- The post of a lift arm's elbow frame; it ties together the rails, a strut and the boom's pivot.
- Datum: the upper rail's centre line, level, meeting the post's rear face. The rail is 50 mm square tube.
- Strut: 50 mm square tube rising at 25°; its centre line meets the rear face 188 mm above the datum.
- Boom pivot: 191 mm above the datum, 95 mm in front of the post's centre line, between two cheek plates whose inner faces are 60 mm apart.
- Lower rail: 40 mm square tube that runs through the post, falling 3° forwards, removable. A 16 mm cross pin holds it, 282 mm below the datum and 7.5 mm behind the post's centre line.
- Load: the lower rail pulls down with up to 6 kN, and the boom pulls its pivot forwards with as much.
- 300 a year.

A 60 mm square tube puts the cheeks 60 mm apart simply by lying flat on its sides. The wall is 6 mm and the steel S355. It is sawn 522 mm long. The top ends 218 mm above the datum, just over the strut's upper edge, so the strut can be welded all round. The strut takes the boom's pull almost level with the pivot.

The foot is milled into a fork, because the lower rail has to come off. The slot is 41 mm wide, half a millimetre clear of the rail on each side.

The cross pin goes through the two side walls. At 6 kN they bear 6,000 / (2 × 6 × 16) = 31 MPa. There are 14 mm of wall left below the hole, which shear at less than 20 MPa. The pin's hole is reamed after welding, in a jig, since the heat moves it.

The model, in CadQuery:

```python
"""Upright. Forked at its foot for the lower rail.

Origin on the post's centre line, 94 mm below the upper rail's centre line; x points forwards, z up.
"""

import math
import cadquery as cq

UPRIGHT_W, UPRIGHT_H, UPRIGHT_WALL, UPRIGHT_R = 60, 60, 6, 8
RAIL_W, RAIL_H, RAIL_R = 40, 40, 6
UPRIGHT_X, UPRIGHT_LOW, UPRIGHT_HIGH = 385, -210, 312
UPRIGHT_BACK = UPRIGHT_X - UPRIGHT_W / 2
LOW_RAIL_Z = -168
LOW_RAIL_FALL = 3
NOTCH_PLAY = 0.5
RAIL_BOLT = 16
RAIL_BOLT_AT = 378


def sin(degrees):
    return math.sin(math.radians(degrees))


def cos(degrees):
    return math.cos(math.radians(degrees))


def slant(start, length, angle):
    """The point that lies so far from start, at that angle from the first axis."""
    return (start[0] + length * cos(angle), start[1] + length * sin(angle))


RAIL_BOLT_X, RAIL_BOLT_Z = slant((0, LOW_RAIL_Z), RAIL_BOLT_AT, -LOW_RAIL_FALL)
NOTCH_TOP = round(LOW_RAIL_Z - UPRIGHT_BACK * sin(LOW_RAIL_FALL) + RAIL_H / 2 + 2 * NOTCH_PLAY)

bore = (
    cq.Workplane("XY", origin=(0, 0, UPRIGHT_LOW))
    .rect(UPRIGHT_W - 2 * UPRIGHT_WALL, UPRIGHT_H - 2 * UPRIGHT_WALL)
    .extrude(UPRIGHT_HIGH - UPRIGHT_LOW)
    .edges("|Z")
    .fillet(UPRIGHT_R - UPRIGHT_WALL)
)
notch = (
    cq.Workplane("YZ")
    .center(0, NOTCH_TOP - RAIL_H)
    .rect(RAIL_W + 2 * NOTCH_PLAY, 2 * RAIL_H)
    .extrude(UPRIGHT_W, both=True)
    .edges("|X")
    .fillet(RAIL_R + NOTCH_PLAY)
)
bolt_hole = (
    cq.Workplane("XZ")
    .center(RAIL_BOLT_X - UPRIGHT_X, RAIL_BOLT_Z)
    .circle(RAIL_BOLT / 2)
    .extrude(UPRIGHT_H, both=True)
)

upright = (
    cq.Workplane("XY", origin=(0, 0, UPRIGHT_LOW))
    .rect(UPRIGHT_W, UPRIGHT_H)
    .extrude(UPRIGHT_HIGH - UPRIGHT_LOW)
    .edges("|Z")
    .fillet(UPRIGHT_R)
    .cut(bore)
    .cut(notch)
    .cut(bolt_hole)
)

result = upright
```
